A sealed spray pump is driven through its plastic wall by magnets. This part carries the outer magnet ring on the motor's shaft.

All distances are from the motor's mounting face, toward the pump.

- Motor shaft: 5 mm, with a flat, ending at 11.5 mm.
- A wall fills the first 3 mm. Two M3 screw heads reach to 6 mm, lying between 9.7 and 15.3 mm off the axis.
- Magnet ring: 36 mm outside, 28 mm inside, from 22 to 38 mm. It is bonded in.
- The pump's closed can reaches into the ring; its tip is at 12.4 mm.
- The surrounding housing has a radius of at least 24 mm.
- A key can reach in from the side at 6.5 mm only.
- Torque 0.1 N m, peak 0.25 N m, at 9,000 rpm. It must run true.
- The part must come off for motor changes. Yearly need: 80,000.

Running true at 9,000 rpm decides the process: the magnet's seat and the shaft's bore are cut in one chucking from 6061-T6 bar, so they share an axis.

The cup is 40 mm across, leaving a wall of about 2 mm round the 36.06 mm seat and at least 4 mm to the housing. Behind the seat the bore steps in to 34 mm, and the magnet ring stops on that shoulder.

Length is tight. The 2 mm floor lies between 9.5 and 11.5 mm, which leaves 0.9 mm to the can's tip. A hub only 13 mm across passes between the motor's screw heads and ends 0.5 mm short of the wall.

The hub also brings the M3 set screw to 6.5 mm, where the key can reach it. The screw bears on the shaft's flat through 4 mm of metal. At 0.25 N m the force at the shaft's surface is 100 N. The 5.02 mm bore lets the cup slide off.

The part in build123d (millimetres):

```python
"""Magnet cup. The motor's mounting face lies at z = 122, and the pump toward -z."""

import math
from build123d import *

STARBOARD = (-1, 0, 0)
PITCH = {2.5: 0.45, 3: 0.5, 4: 0.7, 5: 0.8, 6: 1, 8: 1.25, 10: 1.5}  # ISO metric coarse
MAGNET_Z = (84, 100)
CUP_D, CUP_BORE, CUP_FLOOR = 40, 36.06, (110.5, 112.5)
CUP_HUB, CUP_HUB_BORE, CUP_END, CUP_SCREW_Z = 13, 5.02, 118.5, 115.5


def sin(a):
    return math.sin(math.radians(a))


def tan(a):
    return math.tan(math.radians(a))


def outline(points, r=0):
    """A sketch through corners (u, v), rounded by r, or (u, v, radius)."""
    spots, ends = [Vector(*p[:2]) for p in points], []
    for k, p in enumerate(spots):
        radius = points[k][2] if len(points[k]) > 2 else r
        a, b = (spots[k - 1] - p).normalized(), (spots[(k + 1) % len(spots)] - p).normalized()
        half = a.get_angle(b) / 2
        ends.append([p + a * radius / tan(half), p + (a + b).normalized() * (radius / sin(half) - radius), p + b * radius / tan(half)] if radius else [p])
    edges = []
    for here, there in zip(ends, ends[1:] + ends[:1]):
        edges += [Edge.make_three_point_arc(*here)] if len(here) == 3 else []
        edges += [Edge.make_line(here[-1], there[0])] if (here[-1] - there[0]).length > 1e-5 else []
    return Face(Wire(edges))


def several(things):
    return things if isinstance(things, list) else [things]


def spun(profile):
    """A solid of revolution about z from corners (radius, z)."""
    return Solid.revolve(Rot(Z=37) * Plane.XZ.location * outline(profile), 360, Axis.Z)


def turned(profile, at=Location(), mode=Mode.ADD):
    add([place * spun(profile) for place in several(at)], mode=mode)


def toward(at, way):
    """A place whose z points along way."""
    return Plane(Vector(at), z_dir=Vector(way)).location


def hole(at, along, d, depth, **finish):
    """A drilled hole; finish: ream=diameter or countersink=diameter."""
    return {"at": tuple(at), "along": tuple(along), "d": d, "depth": depth, **finish}


def tapped(at, along, size, thread):
    return hole(at, along, round(size - PITCH[size], 2), thread + 2 * PITCH[size], tap=size, tap_depth=thread)


def drill(holes):
    for h in holes:
        r, full = h["d"] / 2, h.get("tap", h.get("ream", h["d"])) / 2
        thread, mouth = h.get("tap_depth", h["depth"] - 0.5), h.get("countersink", 0) / 2
        lead = [(mouth, 0), (full, mouth - full)] if mouth else [(full, 0)]
        step = [(full, thread), (r, thread)] if full > r else []
        turned([(0, 0), *lead, *step, (r, h["depth"]), (0, h["depth"] + r / tan(59))], toward(h["at"], h["along"]), Mode.SUBTRACT)


def cup_holes():
    return [tapped((CUP_HUB / 2, 0, CUP_SCREW_Z), STARBOARD, 3, 6)]


(z0, z1), (floor, back), seat, r, hub = MAGNET_Z, CUP_FLOOR, CUP_BORE / 2, CUP_D / 2, CUP_HUB / 2
with BuildPart() as part:
    turned([(seat, z0), (r, z0), (r, back - 0.5), (r - 0.5, back), (hub, back), (hub, CUP_END), (CUP_HUB_BORE / 2, CUP_END), (CUP_HUB_BORE / 2, floor), (17, floor), (17, z1), (seat, z1)])
    drill(cup_holes())

result = part.part
```
